Under a fridge door's hinge corner, this plate locks the hinge journal to the door and carries the pin that stops the door at 90 degrees. With the hinge axis as datum, x toward the hinge edge, y toward the cabinet, and z = 0 at the door's underside, the journal has a hexagon 14 mm across flats, 7.2 mm long, with one corner 15 degrees from x toward y.

Two M6 threads in the door are at x = -17.5 and -36, y = 0. The 12 mm pin stands at (-28, 18) and has an 8 mm spigot, 4.5 mm long. It meets a fixed bracket between z = -13.2 and -18.2. A 150 N pull on the open door, 570 mm from the axis, puts 2.6 kN on the pin. The place is visible and is splashed when floors are mopped. 3,000 a year.

The pin's force acts about 13 mm below the plate's middle, so it bends the plate as well as pushing it. I take S355 steel, 5 mm thick. On the line from the hinge axis through the pin, 31 mm of metal remains beside the holes; 34 N m there gives 34,000 / 129 = 264 MPa, if the whole force bends that section.

The outline is a 58 x 26 mm plate round the hexagon and the screws, with an ear that reaches 28 mm toward the cabinet for the pin. The hexagonal hole is 14.3 mm across flats, so the journal slides in but can't turn. The screw holes are 6.6 mm. Of the two screws, the outer takes most of the 86 N m, about 1.9 kN in shear.

Laser cutting makes the hexagon and the outline in one go. The pin's spigot sits in an 8.3 mm hole and is welded, and both are then powder coated together.

The model, in CadQuery:

```python
"""Key plate. Keys the lower journal to the door, and carries the stop pin."""

import math

import cadquery as cq

M6_CLEAR = 6.6
HEX = 14
KEY_T = 5
KEY_XS = (-17.5, -36)
STOP = cq.Vector(-28, 18)
PIN_SPIGOT = (8, 4.5)


def hexagon(play=0):
    corners = (HEX + play) / math.cos(math.radians(30))
    return (
        cq.Workplane("XY")
        .polygon(6, corners)
        .extrude(-KEY_T)
        .rotate((0, 0, 0), (0, 0, 1), 15)
    )


left, ear = KEY_XS[1] - 9, STOP.y + 10
outline = (
    cq.Sketch()
    .polygon([
        (left, -13), (13, -13), (13, 13), (STOP.x + 10, ear),
        (STOP.x - 10, ear), (left, 13), (left, -13),
    ])
    .vertices()
    .fillet(3)
    .reset()
)
plate = (
    cq.Workplane("XY")
    .placeSketch(outline)
    .extrude(-KEY_T)
    .cut(hexagon(0.3))
    .faces(">Z")
    .workplane(origin=(0, 0, 0))
    .pushPoints([(x, 0) for x in KEY_XS])
    .hole(M6_CLEAR)
    .faces(">Z")
    .workplane(origin=(0, 0, 0))
    .pushPoints([(STOP.x, STOP.y)])
    .hole(PIN_SPIGOT[0] + 0.3)
)

result = plate
```
